- Carries three balls inside a piston. The balls follow a fixed cam shaft and so turn the piston.
- Datum: the bushing's lower face, mm upwards.
- Piston: a ground 17 mm H6 seat from 1.6 to a shoulder at 5.6. The bushing must never turn in it.
- Balls: 4 mm across, centres 5.3 from the axis and 2.05 up, 120 degrees apart. They are put in from below and must not drop into the middle.
- Cam shaft: 8.97 across, passes right through; air passes along it too.
- A hard flat block closes the lower face.
- Loads with the arm blocked in mid-swing: 3.75 N m, and 337 N of upward thrust shared by the balls.
- Oiled, closed space; 2,000 a year.

The balls press on small spots, so the bushing is 42CrMo4, hardened to about 54 HRC and ground outside and on both ends. It is turned from bar and the three pockets are milled.

A press fit, 17 H6/r6, carries the torque without a key, which the thin ring would hardly have room for. I estimate that the loosest fit still holds 4.8 N m against 3.75; that is to be tested.

Each pocket is 4.03 mm across and 4.1 mm deep, so a ball has 0.03 mm of play across and 0.1 mm in height. With a 9.2 mm bore the pockets open inwards by only about 3.5 mm, less than a ball, so the balls stay captive. The thrust lands on the pocket's flat roof, 0.7 mm outside the bore, with 1.5 mm of steel above it. A 0.5 mm chamfer on the upper edge leads the bushing into its seat.

The part in CadQuery (millimetres):

```python
"""Ball bushing."""

import cadquery as cq

EDGE, LEAD_IN = 0.5, 0.3
BALLS = 3
BALL_D = 4
BALL_R = 5.3
BUSH_D = 17
BUSH_H = 5.6
BUSH_BORE = 9.2
BUSH_PRESS = 0.035
POCKET_D, POCKET_DEPTH, POCKET_CORNER_R = BALL_D + 0.03, BALL_D + 0.1, 0.75

pocket = (
    cq.Workplane("XY")
    .circle(POCKET_D / 2)
    .extrude(POCKET_DEPTH)
    .faces(">Z")
    .edges()
    .fillet(POCKET_CORNER_R)
)
bushing = (
    cq.Workplane("XY")
    .circle((BUSH_D + BUSH_PRESS) / 2)
    .extrude(BUSH_H)
    .faces(">Z")
    .edges()
    .chamfer(EDGE)
    .faces(">Z")
    .workplane(origin=(0, 0, BUSH_H))
    .cskHole(BUSH_BORE, BUSH_BORE + 2 * LEAD_IN, 90)
)
# The pockets open into the bore by less than a ball's diameter, so the balls are captive
pockets = (
    cq.Workplane("XY")
    .polarArray(BALL_R, 0, 360, BALLS)
    .eachpoint(lambda loc: pocket.val().moved(loc))
)

result = bushing.cut(pockets)
```
